The arched sheet-steel guard over a robot's drive wheel stands on two feet and needs a tie from its crown to the frame, so that a kick does not push it into the tyre. Taking the frame wall's outer face and the level of the crown's top as datum, the guard's band lies 128 to 171 mm out, and the wall has two M4 threads 31.5 mm up, 9 mm either side of the wheel's centre line, and below them a window 190 mm wide, whose top edge lies 20.5 mm up and which reaches down past the crown's level; just below the crown's level a suspension arm swings up to within 4 mm of it. Allow for 300 N pushing inward and 100 N pulling outward, for hand tools from the wheel's side, and for 600 pieces a year.

The arm below leaves no depth for a rib or a brace, so the tie is a flat strip at crown level that turns up at the wall. It is 3 mm mild steel, 32 mm wide, laser-cut with one bend of 3 mm inner radius.

The strip reaches 149.5 mm out, to the middle of the band, and its underside lies on the crown, where it is welded. Pushed inward, it acts as a strut. It would buckle only at about π² x 210,000 x 72 / 149.5² = 6.7 kN, but its heel stands before the window, so the leg bends over the window's top edge. The lever from strip to edge is 19 mm, so 300 N gives 5.7 N m, and on the full 32 mm of width the stress is 119 MPa, about half of mild steel's yield of 235 MPa. The two screws, 11 mm above that edge, share a pull of about 520 N, which is little for M4.

Pulled outward, the upright leg bends. The lever from strip to screws is 30 mm, so 100 N gives 3 N m. Across the two 4.5 mm holes 23 mm of width remain, and the stress there is 87 MPa. The leg ends 8 mm above the holes, and both screws face outward to the fitter.

The model, in CadQuery:

```python
"""Guard stay. Ties the top of the wheel guard to the side wall; origin on the wall, level with the band"""

import cadquery as cq

SHEET = 3
WEB = 4
BAY_X = 132
STRIP_Z, STAY_SCREW = 223, 9  # screws over the window of each side wall
WHEEL_R = 87.5
GUARD_R = 104
GUARD_X = 310
GUARD_W = 43
CLEAR = {3: 3.4, 4: 4.5, 5: 5.5, 6: 6.6, 8: 9, 10: 11}
SIDES = (1, -1)

high = STRIP_Z - WHEEL_R - GUARD_R
top = high + 8
length = GUARD_X - GUARD_W / 2 - SHEET - BAY_X - WEB

stay = (
    cq.Workplane("XZ")
    .polyline([(0, 0), (length, 0), (length, SHEET), (SHEET, SHEET), (SHEET, top), (0, top)])
    .close()
    .extrude(STAY_SCREW + 7, both=True)
    .edges(cq.selectors.NearestToPointSelector((0, 0, 0)))
    .fillet(2 * SHEET)
    .edges(cq.selectors.NearestToPointSelector((SHEET, 0, SHEET)))
    .fillet(SHEET)
)

holes = (
    cq.Workplane("YZ")
    .pushPoints([(side * STAY_SCREW, high) for side in SIDES])
    .circle(CLEAR[4] / 2)
    .extrude(SHEET)
)

result = stay.cut(holes)
```
